- The ring on which the rubber-faced clapper of a 3 inch check valve closes.
- Datum: a ledge in the iron body, 66 mm inside diameter, facing up.
- Above the ledge is a 76 mm bore, 8 mm deep, which opens into a chamber of 102 mm diameter.
- The clapper's flat rubber facing, 80 mm across, must be met 14 mm above the datum. A retaining disc of 54 mm diameter projects 2.5 mm below the facing.
- Holds 2.5 bar of air for years. Worst load is 12.1 bar above with nothing below.
- Water flows upward through it at up to 1,300 L/min and must not lift it out.
- Stagnant water, some grit.
- 600 are needed each year.

An airtight face that stays wet for years should not rust, so the seat is a separate phosphor bronze ring rather than a face cut in the iron.

The bore is 66 mm, matching the ledge, and leaves 6 mm round the retaining disc. The ring is 14 mm high: 8 mm sits in the body and 6 mm stands above the chamber floor, so settled grit lies below the sealing face. That face is 4 mm wide. At worst it carries 5.2 kN over 890 mm², about 6 MPa.

Pressure pushes the ring onto its ledge. Against the flow it is held by a press fit, 76.09 mm in a 76 mm bore, with a knurled band for grip and a plain band below it to seal. The program draws both bands plain, so the drawing must call for the knurl: from 4 to 8 mm above the ledge, which leaves 3 mm plain between it and the lead. A 1 mm long lead at the bottom starts it straight.

It is turned from tube, which wastes little metal, and the face is cut last in soft jaws so that it is flat.

The part in OpenSCAD (millimetres):

```openscad
// Check seat. Pressed in on a knurled band, drawn plain here; the plain band under it seals.

$fn = 240;

SEAT_D = 76;
SEAT_BORE = 66;
SEAT_H = 14;
SEAT_TIGHT = 0.09;

r = (SEAT_D + SEAT_TIGHT) / 2;
inside = SEAT_BORE / 2;

module seat() {
    rotate_extrude()
        polygon([
            [inside, 0],
            [r - 0.5, 0],
            [r, 1],
            [r, SEAT_H - 1],
            [r - 1, SEAT_H],
            [inside, SEAT_H]
        ]);
}

seat();
```
